Operators set the pulse time of a bag sealer with this knob, several times a day and sometimes in thin gloves. It pushes onto a plastic potentiometer shaft, 6 mm across and splined, whose last 7 mm are split. With the knob in place, its underside runs 0.5 mm above a scale plate and the shaft reaches 11 mm into it.

The scale's ticks begin 15 mm from the axis and must stay visible; the knob has to show which one is set. A lamp collar begins 25 mm from the axis. The shaft turns 300° between its own stops. There is no screw access, and nothing metal should go near the shaft, as the timer behind is at mains voltage. Dry room. 10,000 a year.

A push fit without metal suggests one moulding, in ABS. The hub's bore is 5.8 mm on a 6 mm shaft and grips over 5.5 mm, where the split shaft can give. Below that, a wider, slightly tapered mouth guides the shaft in. The bore's shoulder lies 11.1 mm up, just past the shaft's end.

For the fingers, the body is 21.5 mm high and tapers from 22.5 to 20 mm, with twelve flutes. The skirt is 26 mm across, so it ends 2 mm inside the ticks, and a notch 1 mm wide, at most 0.9 mm deep, is cut into its rim as the pointer. Black on black, so small a notch would hardly show: it is filled with a white paint that suits ABS, and the rim around it is wiped clean, before the knob is fitted.

The knob is hollow around its hub. Its wall is about 2.6 mm, and 1.8 mm behind the flutes, so thick plastic does not sink on the outside. Only the skirt is thicker, up to 4.35 mm at its foot, and may show a faint sink mark. The hollow opens downward and the flutes lean with the taper, so the part draws from a simple mould. The gate sits under the skirt, out of sight.

CAD program (CadQuery, mm):

```python
"""Knob."""

from math import atan2, degrees, radians, tan
import cadquery as cq

KNOB_D = 22.5
KNOB_TOP_D = 20
KNOB_SKIRT_D = 26
KNOB_H = 21.5
FLUTES = 12


def turned(points):
    """A solid turned about Z from (radius, height) points."""
    return cq.Workplane("XZ").polyline(points).close().revolve(360, (0, 0), (0, 1))


def knob_room():
    """The knob's hollow, with a hub for a 6 mm splined shaft."""
    top = KNOB_H - 2
    hub_top_r = 9.4 / 2 + (top - 1.5) * tan(radians(0.6))
    return turned([
        (0, 0),
        (KNOB_D / 2 - 2.6, 0),
        (KNOB_TOP_D / 2 - 2.6, top),
        (hub_top_r, top),
        (9.4 / 2, 1.5),
        (3.2, 1.5),
        (3.1, 5.5),
        (5.8 / 2, 5.5),
        (5.8 / 2, 11.1),
        (2.75 - 0.3 * 9.6 / (KNOB_H - 3.5), 11.1),
        (2.45, top),
        (0, top),
    ])


lean = degrees(atan2(KNOB_D - KNOB_TOP_D, 2 * KNOB_H))
knob = turned([(0, 0), (KNOB_D / 2, 0), (KNOB_TOP_D / 2, KNOB_H), (0, KNOB_H)])
knob = knob.edges(">Z").fillet(0.8)

flute = (
    cq.Workplane("XY")
    .circle(2)
    .extrude(KNOB_H + 1)
    .rotate((0, 0, 0), (0, 1, 0), -lean)
    .translate((KNOB_D / 2 + 1.2, 0, 0))
)
for k in range(FLUTES):
    knob = knob.cut(flute.rotate((0, 0, 0), (0, 0, 1), (k + 0.5) * 360 / FLUTES))

skirt = turned([
    (0, 0),
    (KNOB_SKIRT_D / 2, 0),
    (KNOB_SKIRT_D / 2 - 0.5, 2.5),
    (KNOB_D / 2 - 1.5, 6),  # the skirt flares out of the flutes
    (0, 6),
])
pointer = (
    cq.Workplane("XY", origin=(0, KNOB_SKIRT_D / 2 - 0.5, 2))
    .box(1, 1.6, 3, centered=(True, True, False))  # the pointer, filled with white paint
)

result = knob.union(skirt).cut(pointer).cut(knob_room())
```
